A stick-shaped satellite antenna, 27.5 mm across, 54 mm tall and 20 g in mass, needs a stand on a survey drone, out in wind and rain, and has to be screwed on by hand. Counting up from the flat of the clamp below, which measures 29 x 30 mm, a hollow spigot of 19.9 mm diameter rises 14 mm and brings the antenna's lead up through its middle; at the top the stand holds a panel jack with a 6.35 mm thread, whose body and tail need 10 mm underneath, plus room for the lead. The maker builds 240 drones a year with one stand each.

Everything here is round and on one axis, so the post is turned from 6061-T6 bar and parted off, and its top is faced in a second set-up.

A 20 mm bore slips over the spigot with 0.05 mm all round for adhesive. At 28 mm the outside just fits the clamp's flat and lines up with the antenna's foot. The 4 mm wall that results is far more than 20 g needs, but boring it thinner would save only a few grams.

The height is 37 mm. The bore runs 34.5 mm up, so 20.5 mm remain above the spigot: 10 mm for the jack and 10.5 mm for the lead. The roof is 2.5 mm thick with a 6.5 mm hole, which leaves thread for the nut and the antenna above it. A chamfer at the bore's mouth starts the post on the spigot.

CAD program (CadQuery, mm):

```python
"""Helix post. Its foot stands on the clamp's flat at z = 26; z = 0 is the axis of the round stub that the clamp grips."""

import cadquery as cq

SADDLE_FLAT = 26
SPIGOT_D = 20
HELIX_POST_D = 28
HELIX_Z = 63
HELIX_ROOF = 2.5


def helix_post_outside():
    return [(HELIX_POST_D - 1, HELIX_Z), (HELIX_POST_D, HELIX_Z - 0.5), (HELIX_POST_D, SADDLE_FLAT + 0.3), (HELIX_POST_D - 0.6, SADDLE_FLAT)]


def helix_post_inside():
    return [(SPIGOT_D + 1, SADDLE_FLAT), (SPIGOT_D, SADDLE_FLAT + 0.5), (SPIGOT_D, HELIX_Z - HELIX_ROOF), (6.5, HELIX_Z - HELIX_ROOF), (6.5, HELIX_Z)]


profile = helix_post_outside() + helix_post_inside()

result = (
    cq.Workplane("XZ")
    .polyline([(d / 2, z) for d, z in profile])
    .close()
    .revolve(360, (0, 0, 0), (0, 1, 0))
)
```
